In an outer-rotor motor, a steel can with magnets turns round the fixed windings. This part joins the can to the shaft and carries the propeller.

From the mounting face, z = 0:
- Can: 89 mm outside, 86 mm bore, upper edge at z = 23. The magnets end at z = 20.5.
- Shaft: 12.5 mm ground seat from z = 32 to 38, with a 15 mm head above.
- Propeller: 38 mm hub lying at z = 38, with four M3 screws on a 23 mm circle that reach down to z = 31.
- Fixed bearing tower: 30 mm across, up to z = 30. A shim on the upper bearing ends at z = 30.5.
- Windings: 77 mm across, up to z = 22.
- 2.4 N m peak at 3,250 rpm; cooling air must pass.
- Yearly need: 800.

Magnets, shaft and propeller must share one axis, so the spigot, the inner dish and the shaft bore are turned in a single chucking. 6061 keeps the spinning mass low.

The 85.96 mm spigot enters the can by 2.5 mm, down to the magnets, and is bonded there. The bore is 12.47 mm, a 0.03 mm press on the shaft.

The ceiling lies at 30.5 mm, on the shim, and clears the fixed tower by 0.5 mm. That makes the centre 7.5 mm thick, so the propeller screws get 7 mm of thread without coming through.

Six milled windows between radius 21 and 37 mm let air through. The spokes left are 6 mm wide and at least 4 mm thick. At 2.4 N m each carries 19 N, about 12 MPa in bending. Propeller thrust goes straight from the centre to the shaft's head or the shim and doesn't load them.

CAD program (OpenSCAD, mm):

```openscad
// Motor bell. With can and magnets bonded on, each bell is balanced to G6.3 with putty under its crown.

$fn = 192;
eps = 0.01;

EDGE = 0.5;  // lead-in chamfers
MOTOR_D = 89;
TOWER_H = 30;
SPOKES = 6;
SPOKE_W = 6;
VENT_CORNER = 3.5;
BELL_VENT = [21, 37];
CAN_BORE = 86;
CAN_Z = 7;
CAN_H = 16;
// the bell's spigot, bonded in the can with retaining compound
SPIGOT_H = 2.5;
SPIGOT_D = CAN_BORE - 0.04;
SPIGOT_BORE = 83;
SHIM_T = 0.5;
BELL_Z = CAN_Z + CAN_H;
SEAT_Z = 38;
SEAT_D = 36;
BELL_CROWN = [[MOTOR_D / 2, 30.5], [40, 34.5], [21, 35.5], [SEAT_D / 2, SEAT_Z]];  // r, z
BELL_CEILING_R = 39.5;
BELL_WALL_Z = 28.5;
SHAFT_SEAT_D = 12.5;
BELL_BORE = SHAFT_SEAT_D - 0.03;  // pressed on the shaft
PROP_PCD = 23;

spigot = SPIGOT_D / 2;
ceiling = TOWER_H + SHIM_T;
lip = BELL_Z - SPIGOT_H;
bore = BELL_BORE / 2;

// The windows between the bell's spokes; one is centred on +x.
module vents(radii) {
    offset(r = VENT_CORNER) offset(delta = -VENT_CORNER)
        difference() {
            circle(r = radii[1]);
            circle(r = radii[0]);
            for (k = [0 : SPOKES - 1])
                rotate(180 / SPOKES + 360 * k / SPOKES)
                    translate([(radii[0] + radii[1]) / 2, 0])
                        square([radii[1], SPOKE_W], center = true);
        }
}

module bell() {
    difference() {
        rotate_extrude()
            polygon(concat(
                [
                    [bore, ceiling],
                    [BELL_CEILING_R, ceiling],
                    [SPIGOT_BORE / 2, BELL_WALL_Z],
                    [SPIGOT_BORE / 2, lip],
                    [spigot - EDGE, lip],
                    [spigot, lip + EDGE],
                    [spigot, BELL_Z],
                    [MOTOR_D / 2, BELL_Z]
                ],
                BELL_CROWN,
                [
                    [bore + EDGE, SEAT_Z],
                    [bore, SEAT_Z - EDGE]
                ]
            ));

        linear_extrude(height = SEAT_Z + eps)
            vents(BELL_VENT);

        for (k = [0 : 3])
            rotate(360 * k / 4)
                translate([PROP_PCD / 2, 0, 0])
                    cylinder(d = 3, h = SEAT_Z + eps);  // M3
    }
}

bell();
```
